Two battery packs of 13 kg each lie end to end in a rover's case, between two guide bars. We need the piece that closes each end of this row and stops the packs from sliding out; two a year.

Datum: the plane of the guide bars' ends, midway between them. Each bar is 10 mm thick and has an M5 thread, 14 deep, in its end, at 147 mm to either side of the datum. The pack's face lies 4 mm behind the plane. Two rubber pads, 20 × 20 × 5 mm, sit 100 mm to either side and press on it.

Take a 3 g jolt of both packs against one end, 765 N. The case cover leaves 25 mm in front of the plane. The crew removes this piece in the field with one key.

Two threads and two pads in one line ask for no more than a straight bar. I make it 310 × 20 × 8 mm, cut by laser from 6061-T6 plate, with 3 mm corners and two drilled 5.5 mm holes at 294 mm.

The jolt puts 383 N on each pad, 47 mm inside its screw, so the bar bends with 18 N·m. A section of 20 × 8 mm has a modulus of 213 mm³, which gives 84 MPa, well inside the alloy's strength.

The back is flat. When the bar seats on the guide ends, the 5 mm pads have 4 mm of room, so they are squeezed by 1 mm and the packs cannot rattle. With a 5 mm screw head on top it stands 13 mm proud, inside the 25 mm allowed. Two screws are all the crew has to undo.

CAD program (CadQuery, mm):

```python
"""Battery strap."""

import cadquery as cq

DOWN = (0, 0, -1)
SIDES = (1, -1)
CLEAR = {2: 2.4, 3: 3.4, 4: 4.5, 5: 5.5, 6: 6.6, 8: 9.0}  # ISO 273 clearance holes
STRAP = (310, 20, 8)
STRAP_SCREW_Y = 147
HOLES = []  # hole table of what has been built, from which the shop's programs drill

screws = [(s * STRAP_SCREW_Y, 0, STRAP[2]) for s in SIDES]

strap = (
    cq.Workplane("XY")
    .box(*STRAP, centered=(True, True, False))
    .edges("|Z")
    .fillet(3)
    .pushPoints(screws)
    .hole(CLEAR[5])
)
HOLES.extend(
    dict(at=p, way=DOWN, d=CLEAR[5], depth=STRAP[2], countersink=0, counterbore=None, blind=False)
    for p in screws
)

result = strap
```
